Under a dispensing machine's table, a bed must carry the belt drive of the moving bridge and roof the electrics right of x 60 and ahead of y −260; 150 a year. From the centre between the rails, x right and y rearward: two bearers 76 mm wide support it at x ±377, with M6 threads at x ±358, y ±145 and ±435. Welded rail pads stand through it, x ±378.6 to ±404, y ±455. It carries four table pillars, M8 from below at (±330, −487) and (±400, 487), about 1.2 kN together, and the bearers have 17 mm holes for the heads of the rear pillars' screws; shaft bearings, M6 at (±175, 485 ±32.5); a motor stand, M6 at (275.5, 485 ±54.5); belt idlers, M6 at x ±119.5 and ±169.5, y −480 ±16; and a home switch at (300, −420), on two M3 threads 18 mm apart in x, whose 3 mm lead goes down through the bed at x 270. Belt pull peaks at 280 N. A cable trough needs x above 510 open from y −240 back. Cabinet walls: x −497 and 588, y ±547.

The rails sit on their own pads and not on this bed, so it needs no machined face. I use 6.35 mm S235, laser-cut, then drilled and tapped in a jig and zinc plated. That thickness gives an M6 screw six threads, so shaft bearings, motor stand and idlers need no nuts underneath.

The slots for the rail pads leave 7 mm all round for their weld beads. The frame screws have 7.5 mm holes, so the plate can settle on welded bearers that are not quite true. A window of 260 x 630 mm with 30 mm corners takes out 8 kg. It starts at y −230, behind the electrics, so it doesn't open their roof. The hole for the home switch's lead would: it is 9 mm wide for a 3 mm lead, and a spill on the bed could run in round it. So I have it filled with silicone sealant, through the full thickness of the plate, once the lead is through. The sealant is a neutral-cure one, as the acetic kind attacks zinc. Whoever changes the switch has to cut it out and seal the hole again. The right rear corner is cut away over the cable trough.

The model, in FreeCAD:

```python
"""Bed plate."""

import FreeCAD as App
import Part
from FreeCAD import Vector


def both(half, about=0):
    return about - half, about + half


def row(count, pitch, about=0):
    return tuple(about + pitch * (k - (count - 1) / 2) for k in range(count))


def grid(xs, ys, zs):
    xs, ys, zs = (v if isinstance(v, tuple) else (v,) for v in (xs, ys, zs))
    return [Vector(x, y, z) for x in xs for y in ys for z in zs]


THREADS = {3: (3, 0.5, 2.5), 6: (6, 1, 5)}
CLEARANCE = {8: 9}
PLATE_6 = 6.35
HG20_WIDTH = 20
Y_BELT = 25
WIDTH, DEPTH = 1500, 1100
PILLARS = grid(both(330), -487, 0) + grid(both(400), 487, 0)  # from the middle of the table
BED_X = (-435, 586)
BED_WINDOW = (both(130), (-230, 400))
BED_SCREW_X = 358
BED_SCREWS_Y = row(4, 290)
Y_RAILS_X = both(390)
PAD_W = 25.4
PAD_L = 910
PAD_SHOULDER = 4
PAD_ROOM = 7
PAD_X = (HG20_WIDTH / 2 + PAD_SHOULDER - PAD_W, HG20_WIDTH / 2 + PAD_SHOULDER)
Y_BELTS_X = 210
Y_SHAFT_Y = 485
Y_IDLER_Y = -480
PILLOW_X = 166
PILLOW_T = 18
PILLOW_HALF = 22
EAR_W = 18
Y_STAND_X = 268
Y_STAND_T = 15
Y_STAND_HALF = 44
IDLER_SLOTS = grid((22, 72), both(16), 0)
HOME_PITCH = 18
Y_HOME = (300, -420)
LEAD_HOLE = 9
LEAD_RUN = 30
TROUGH_X = 510
TROUGH_Y = -240


def block(xs, ys, zs, r):
    """A box between limits; r rounds the upright edges."""
    box = Part.makeBox(xs[1] - xs[0], ys[1] - ys[0], zs[1] - zs[0], Vector(xs[0], ys[0], zs[0]))
    return box.makeFillet(r, [e for e in box.Edges if e.BoundBox.ZLength > 1])


def drill(points, d, depth):
    return [Part.makeCylinder(d / 2, depth, p, Vector(0, 0, -1)) for p in points]


def tap_through(points, size, depth):
    return drill(points, THREADS[size][0], depth)


def shifted(points, by):
    return [p + by for p in points]


def ear_screws(half, x):
    return grid(x, both(half + EAR_W / 2 + 1.5), 0)


def idler_reach(belt):
    """From the middle of a belt to the face that carries its idler."""
    return belt / 2 + 6


feet = [Vector(x, Y_IDLER_Y + at.y, 0) for at in IDLER_SLOTS for x in both(Y_BELTS_X - idler_reach(Y_BELT) - at.x)]
opening = (Y_RAILS_X[1] + PAD_X[0] - PAD_ROOM, Y_RAILS_X[1] + PAD_X[1] + PAD_ROOM)

plate = block(BED_X, both(DEPTH / 2 - 4), (-PLATE_6, 0), 5)
cuts = [block(*BED_WINDOW, (-PLATE_6, 0), 30)]
cuts.append(block((TROUGH_X, WIDTH), (TROUGH_Y, DEPTH), (-PLATE_6, 0), 10))
for side in (-1, 1):
    cuts.append(block(sorted(side * x for x in opening), both(PAD_L / 2 + PAD_ROOM), (-PLATE_6, 0), 6))  # the rail pads stand through
cuts += drill(grid(both(BED_SCREW_X), BED_SCREWS_Y, 0), 7.5, PLATE_6)
cuts += drill(PILLARS, CLEARANCE[8], PLATE_6)
cuts += drill(grid(Y_HOME[0] - LEAD_RUN, Y_HOME[1], 0), LEAD_HOLE, PLATE_6)  # filled with sealant round the lead: the electrics lie below
stands = ear_screws(PILLOW_HALF, both(PILLOW_X + PILLOW_T / 2)) + ear_screws(Y_STAND_HALF, Y_STAND_X + Y_STAND_T / 2)
cuts += tap_through(shifted(stands, Vector(0, Y_SHAFT_Y, 0)), 6, PLATE_6)
cuts += tap_through(feet, 6, PLATE_6)
cuts += tap_through(grid(both(HOME_PITCH / 2, Y_HOME[0]), Y_HOME[1], 0), 3, PLATE_6)

result = plate.cut(cuts).removeSplitter()
Part.show(result)
```
